Design the equipment shelf of a street sweeper: water tank in front, electrics and pump behind. 100 a year.

x is forward from the machine's datum, y is from the centreline. Cross members carry it at x 280–340 and 975–1005, with M6 threads at x 326 and 990, y ±280. It slides in from the front between posts 690 mm apart.

The tank, 275 by 660 mm and 60 kg full, is centred at x 803. Four M8 rods hold it at x 655 and 951, y ±130. Units need M5 threads at (449, −195), (629, −195), (452, −25), (622, −25), (462, 66), (572, 66), (519, 132), (629, 132), (457, 264) and (627, 264). A 14 mm drain pipe leaves at (465, 318). Cables need two windows, 50 by 194 mm, centred at x 412, y ±150.

Leaked water mustn't run off the sides. A dam 110 mm high, welded on, walls the tank and the pump off from the electrics and the cable windows, and a welded lip 25 mm high closes the front at x 964.

One bent sheet can be both the carrier and the bottom of a tray. I use 3 mm S235, laser-cut with all its holes, bent twice, and powder coated once the dam, the lip and the drain pipe are welded on.

Both sides turn up by 28 mm. They keep water in and stiffen the span. The shelf is 682 mm wide outside, which passes between the posts with 4 mm a side and leaves 676 inside for the 660 mm tank. It runs from x 312 to 1005, over both members.

Between the members 635 mm is free. The full tank bends the shelf with 590 × 463 × 172 / 635 = 74 N m. Taken as one channel, the section sees about 52 MPa at the top of its sides. The flat middle sags more than the edges.

The ten unit holes are 6.4 mm, for pressed-in M5 nuts, since nobody can hold a nut underneath. The cable windows have 15 mm corners for their rubber edging, and they lie near the rear member, where bending is small.

The four rod holes lie inside the tray, where the floor sags, and at 9 mm they leave 0.5 mm all round each rod. Left open, they would let a leak drip through onto the batteries below. So each gap is filled with neutral-cure silicone sealant when the rods go in. It is put on from below, and the washer under the shelf presses it up into the hole. Whoever takes a rod out later must seal it afresh.

The model, in build123d, is of the bent sheet alone, without the dam, the lip, the drain pipe and the sealant:

```python
"""Shelf."""

import math
from build123d import *

SPINE_T = 6
DECK_T = 8
POST_X = (-200, 310)
SHEET_T = 3
FRONT_POST = (990, 360)
COVER_WALL = 5
TANK_X = 803
TANK_BAR_Y = 130
TANK_ROD_X = 148
SHELF_HALF = 341
DRAIN_AT = (465, 318)
DRAIN_D = 14
AISLE_X = 422
SHELF_WAY_Y, WINDOW_R = 150, 15
CLINCH = {5: (6.4, 8.7, 2), 6: (8.7, 11, 4)}  # clinch nuts: hole, body, its height
GROMMETS = {"Grommet 10": (10, 10, COVER_WALL), "Grommet 30": (30, 30, SPINE_T), "Grommet 40": (40, 40, SHEET_T),  # the hole and its panel
            "Shelf grommet": (50, 194, SHEET_T), "Deck grommet": (50, 216, DECK_T)}
SHELF_UNITS = {  # length, width, height, cooling fins, places (x, y) on the shelf
    "Computer": (160, 220, 75, 14, ((542, -195),)),
    "Fuse box": (150, 110, 60, 0, ((540, -25),)),
    "Contactor": (90, 60, 60, 0, ((520, 66), (577, 132))),
    "Water pump": (150, 80, 70, 0, ((545, 264),)),
}
SOCKET_L = 7
UP = (Align.CENTER, Align.CENTER, Align.MIN)
CLEAR = {3: 3.4, 4: 4.5, 5: 5.5, 6: 6.6, 8: 9, 10: 11, 12: 13, 14: 15, 16: 17}  # clearance holes


def polar(r, angle, about=(0, 0)):
    return (about[0] + r * math.cos(math.radians(angle)), about[1] + r * math.sin(math.radians(angle)))


def turned_by(point, angle, about=(0, 0)):
    return polar(math.hypot(*point), angle + math.degrees(math.atan2(point[1], point[0])), about)


def heading(a, b):
    return math.degrees(math.atan2(b[1] - a[1], b[0] - a[0]))


def grid(x, y, about=(0, 0)):
    """The corners of a rectangle x by y; two points if one size is 0."""
    return sorted({(about[0] + i * x / 2, about[1] + j * y / 2) for i in (-1, 1) for j in (-1, 1)})


def sized(points, d):
    return [(*p, d) for p in points]


def outline(points):
    """A polygon; a third number rounds that corner."""
    area = sum(a[0] * b[1] - b[0] * a[1] for a, b in zip(points, [*points[1:], points[0]]))
    with BuildSketch() as sketch:
        Polygon(*[p[:2] for p in (points if area > 0 else points[::-1])], align=None)
        for p in points:
            if len(p) > 2 and p[2]:
                fillet(sketch.vertices().sort_by_distance((*p[:2], 0))[0], p[2])
    return sketch.sketch


def frame(x0, x1, y0, y1, r=0):
    return [(x0, y0, r), (x1, y0, r), (x1, y1, r), (x0, y1, r)]


def drilled(shape, holes):
    """The shape less round holes (point, direction, d, depth)."""
    with BuildPart() as part:
        add(shape)
        for at, along, d, depth in holes:
            with Locations(Plane(at, z_dir=along)):
                Cylinder(d / 2, depth, align=UP, mode=Mode.SUBTRACT)
    return part.part


def prism(points, t, plane):
    """An outline drawn on a plane and pulled t to both sides."""
    return extrude(plane * outline(points), amount=t, both=True, mode=Mode.PRIVATE)


def folded(path, t, r, width):
    """A sheet bent along a path in x and z, width along y. The path is one face; the metal lies to its left."""
    turns = [(heading(b, c) - heading(a, b) + 180) % 360 - 180 for a, b, c in zip(path, path[1:], path[2:])]
    ways = [heading(a, b) for a, b in zip(path, path[1:])]
    near = [path[0], *[(*p, r + t * (turn > 0)) for p, turn in zip(path[1:], turns)], path[-1]]
    far = [polar(t, ways[0] + 90, path[0]),
           *[(*polar(t / math.cos(math.radians(turn / 2)), way + turn / 2 + 90, p), r + t * (turn < 0)) for p, way, turn in zip(path[1:], ways, turns)],
           polar(t, ways[-1] + 90, path[-1])]
    with BuildPart() as part:
        with BuildSketch(Plane.XZ):
            add(outline(near + far[::-1]))
        extrude(amount=width / 2, both=True)
    return part.part


def shelf_screws():
    return [(x, y) for x in (POST_X[1] + 16, FRONT_POST[0]) for y in (-280, 280)]


def window(grommet, x, y):
    wide, long, _ = GROMMETS[grommet]
    return frame(x - wide / 2, x + wide / 2, y - long / 2, y + long / 2, WINDOW_R)


def foot_screws(length):
    """A unit's two screws; one stands clear of its sockets."""
    return [(-length / 2 - SOCKET_L - 6, 0), (length / 2 + 7, 0)]


def unit_screws(units, across):
    return [turned_by(p, 90 * across, place) for length, *_, places in units.values() for place in places for p in foot_screws(length)]


holes = sized(shelf_screws(), CLEAR[6]) + sized(grid(2 * TANK_ROD_X, 2 * TANK_BAR_Y, (TANK_X, 0)), CLEAR[8])  # the tank's rods are sealed in their holes
holes += sized(unit_screws(SHELF_UNITS, False), CLINCH[5][0]) + [(*DRAIN_AT, DRAIN_D + 0.2)]
rear, front = POST_X[1] + 2, FRONT_POST[0] + 15
with BuildPart() as shelf:
    with Locations(Pos((rear + front) / 2, 0) * Rot(0, 0, 90)):
        add(folded([(-SHELF_HALF, 28), (-SHELF_HALF, 0), (SHELF_HALF, 0), (SHELF_HALF, 28)], SHEET_T, SHEET_T, front - rear))
    for s in (-1, 1):
        add(prism(window("Shelf grommet", AISLE_X - 10, s * SHELF_WAY_Y), 10, Plane.XY), mode=Mode.SUBTRACT)

result = drilled(shelf.part, [((x, y, 0), (0, 0, 1), d, SHEET_T) for x, y, d in holes])
```
